This part cools one solid state relay, which gives off 25 W, and carries it on an upright 2 mm steel panel in still air at 40 °C; the mounting face may reach 78 °C. Take as datum the point on the panel midway between its two M4 or M5 screws, which sit 56 mm to the left and right, each up to 0.5 mm out, under washers up to 10 mm across. The relay switches 380 V, so the installer earths the part with a lug and a toothed washer under one of these screws. The relay's base, 57.3 mm tall and 44.5 mm wide, is centred in front of the datum, at most 35 mm from the panel. Two M4 x 10 screws, 23.8 mm above and below centre, clamp it at up to 1.3 N m, and a screwdriver pushes on either with 100 N. The room is 140 mm wide, 80 mm tall and 55 mm deep, the mass limit is 190 g, and 50,000 are needed a year.

With 38 K to spend on 25 W, the part needs about 940 cm² at 7 W/m²K, or 705 cm² if the steel panel takes a quarter. One extruded, black anodised section in aluminium 6063-T6, 68.5 mm long, has about 745 cm² in the air.

The deck sits 27.3 mm from the panel, with six fins in front, ten behind and two full-height walls as legs. Fins taper from 1.5 to 1.0 mm, enough to carry their heat, at 7.7 mm pitch for rising air. The inner front fins leave a flat seat 50.9 mm wide.

A deck 2.5 mm thick gives each M4 thread 3.6 turns, which shear at about 3.1 kN against a dry screw's 1.6 kN. Behind the threads, a channel about 20 mm wide admits drill, tap and screw tips.

Each foot has an open slot, 5.5 x 11 mm, that takes either panel screw and its spacing error. Anodising insulates, so the earth lug's toothed washer must bite through it into the foot. The body weighs about 166 g.

The model, in FreeCAD:

```python
"""Heat sink. The origin is the datum on the panel; Y points up the panel and Z straight out from it."""

import math

import FreeCAD as App
import Part
from FreeCAD import Vector

WIDTH, LENGTH, HEIGHT = 125, 68.5, 48
SEAT_Z, DECK, FOOT = 27.3, 2.5, 1.6
CORNER_R = 0.4
WALL_X, WALL_ROOT, WALL_TIP, WALL_RIBS = 49.3, 1.4, 1.3, 38
FIN_X, FIN_ROOT, FIN_TIP, FIN_RIBS = 11.2, 1.5, 1, 18
FIN_PITCH, FIN_H = 7.7, HEIGHT - SEAT_Z
LOWER_FINS, UPPER_FINS = 5, 3
RIB_PITCH, RIB_H, CROWN = 1.05, 0.15, 0.3
SLOT_W, SLOT_L = 5.5, 11
HOLE_PITCH = 47.6
THREAD_D = 4


def sagitta_arc(start, end, sagitta):
    """An arc in the XZ plane that bulges to the left of the way from start to end."""
    along = (end - start).normalize()
    middle = (start + end) * 0.5 + Vector(-along.z, 0, along.x) * sagitta
    return Part.Arc(start, middle, end).toShape()


def rounded_line(points):
    """The edges of an open polyline with its inner corners rounded."""
    edges = []
    start = points[0]
    for before, corner, after in zip(points, points[1:], points[2:]):
        back = (before - corner).normalize()
        ahead = (after - corner).normalize()
        half = back.getAngle(ahead) / 2
        setback = CORNER_R / math.tan(half)
        arc_start = corner + back * setback
        arc_end = corner + ahead * setback
        middle = corner + (back + ahead).normalize() * (CORNER_R / math.sin(half) - CORNER_R)
        edges.append(Part.LineSegment(start, arc_start).toShape())
        edges.append(Part.Arc(arc_start, middle, arc_end).toShape())
        start = arc_end
    edges.append(Part.LineSegment(start, points[-1]).toShape())
    return edges


def fin_valleys(height, root, tip, ribs):
    """The valleys between the ribs of a tapered fin, on its right face from the tip down."""
    top = height - CROWN
    taper = (root - tip) / 2 / top
    return [Vector(tip / 2 + taper * i * RIB_PITCH, 0, top - i * RIB_PITCH) for i in range(ribs + 1)]


def rib_fillet(lower, upper, level, up):
    """The fillet from the deck to a rib on the wall's left face, with the rest of that rib.

    Returns the fillet's end on the deck and the edges.
    """
    rib = sagitta_arc(lower, upper, RIB_H).Curve
    z = level + up * CORNER_R
    x = rib.Center.x - math.sqrt((rib.Radius + CORNER_R) ** 2 - (z - rib.Center.z) ** 2)
    center = Vector(x, 0, z)
    on_deck = Vector(x, 0, level)
    on_rib = rib.Center + (center - rib.Center).normalize() * rib.Radius
    middle = center + (on_deck + on_rib - center * 2).normalize() * CORNER_R
    valley = upper if up > 0 else lower
    rib_middle = rib.Center + (on_rib + valley - rib.Center * 2).normalize() * rib.Radius
    return on_deck, [
        Part.Arc(on_deck, middle, on_rib).toShape(),
        Part.Arc(on_rib, rib_middle, valley).toShape(),
    ]


def heat_sink_section():
    """The section that the extrusion die gives: deck, walls, feet and fins."""
    fin_xs = [FIN_X + i * FIN_PITCH for i in range(LOWER_FINS)]
    under_z = SEAT_Z - DECK

    # Fin, ribbed on both faces from its round tip down
    right = fin_valleys(FIN_H, FIN_ROOT, FIN_TIP, FIN_RIBS)
    left = [Vector(-v.x, 0, v.z) for v in right]
    fin = [sagitta_arc(left[0], right[0], CROWN)]
    fin += [sagitta_arc(upper, lower, RIB_H) for upper, lower in zip(right, right[1:])]
    fin += [sagitta_arc(lower, upper, RIB_H) for upper, lower in zip(left, left[1:])]
    low = right[-1]

    # Wall and foot
    valleys = fin_valleys(HEIGHT, WALL_ROOT, WALL_TIP, WALL_RIBS)
    right = [Vector(WALL_X + v.x, 0, v.z) for v in valleys]
    left = [Vector(WALL_X - v.x, 0, v.z) for v in valleys]
    taper = (WALL_ROOT - WALL_TIP) / 2 / (HEIGHT - CROWN)
    side = [sagitta_arc(left[0], right[0], CROWN)]
    side += [sagitta_arc(upper, lower, RIB_H) for upper, lower in zip(right, right[1:])]
    side += [
        sagitta_arc(lower, upper, RIB_H)
        for upper, lower in zip(left, left[1:])
        if lower.z > SEAT_Z or upper.z < under_z
    ]
    side += rounded_line([
        right[-1],
        Vector(WALL_X + WALL_ROOT / 2 - taper * FOOT, 0, FOOT),
        Vector(WIDTH / 2, 0, FOOT),
        Vector(WIDTH / 2, 0, 0),
        Vector(WALL_X - WALL_ROOT / 2, 0, 0),
        left[-1],
    ])

    # Both faces of the deck, with their fins
    edges = []
    for half_xs, z, up in ((fin_xs[-UPPER_FINS:], SEAT_Z, 1), (fin_xs, under_z, -1)):
        xs = [-x for x in reversed(half_xs)] + half_xs
        turn = 0 if up > 0 else 180
        for x in xs:
            edges += [
                e.rotated(Vector(0, 0, 0), Vector(0, 1, 0), turn).translated(Vector(x, 0, z))
                for e in fin
            ]
        for x1, x2 in zip(xs, xs[1:]):
            edges += rounded_line([
                Vector(x1 + low.x, 0, z + up * low.z),
                Vector(x1 + FIN_ROOT / 2, 0, z),
                Vector(x2 - FIN_ROOT / 2, 0, z),
                Vector(x2 - low.x, 0, z + up * low.z),
            ])
        for upper, lower in zip(left, left[1:]):
            if lower.z < z < upper.z:
                on_deck, fillet = rib_fillet(lower, upper, z, up)
                side += fillet
                side += rounded_line([
                    Vector(xs[-1] + low.x, 0, z + up * low.z),
                    Vector(xs[-1] + FIN_ROOT / 2, 0, z),
                    on_deck,
                ])

    edges += side
    edges += [e.mirror(Vector(0, 0, 0), Vector(1, 0, 0)) for e in side]
    return Part.Face(Part.Wire(Part.sortEdges(edges)[0]))


section = heat_sink_section()
section.translate(Vector(0, -LENGTH / 2, 0))
sink = section.extrude(Vector(0, LENGTH, 0))

# Slots, open at the ends of the feet
slot_x = WIDTH / 2 - SLOT_L + SLOT_W / 2
slot = Part.makeCylinder(SLOT_W / 2, FOOT, Vector(slot_x, 0, 0))
slot = slot.fuse(Part.makeBox(SLOT_L, SLOT_W, FOOT, Vector(slot_x, -SLOT_W / 2, 0))).removeSplitter()
sink = sink.cut(slot)
sink = sink.cut(slot.rotated(Vector(0, 0, 0), Vector(0, 0, 1), 180))

for y in (-HOLE_PITCH / 2, HOLE_PITCH / 2):
    sink = sink.cut(Part.makeCylinder(THREAD_D / 2, DECK, Vector(0, y, SEAT_Z - DECK)))

result = sink
Part.show(result)
```
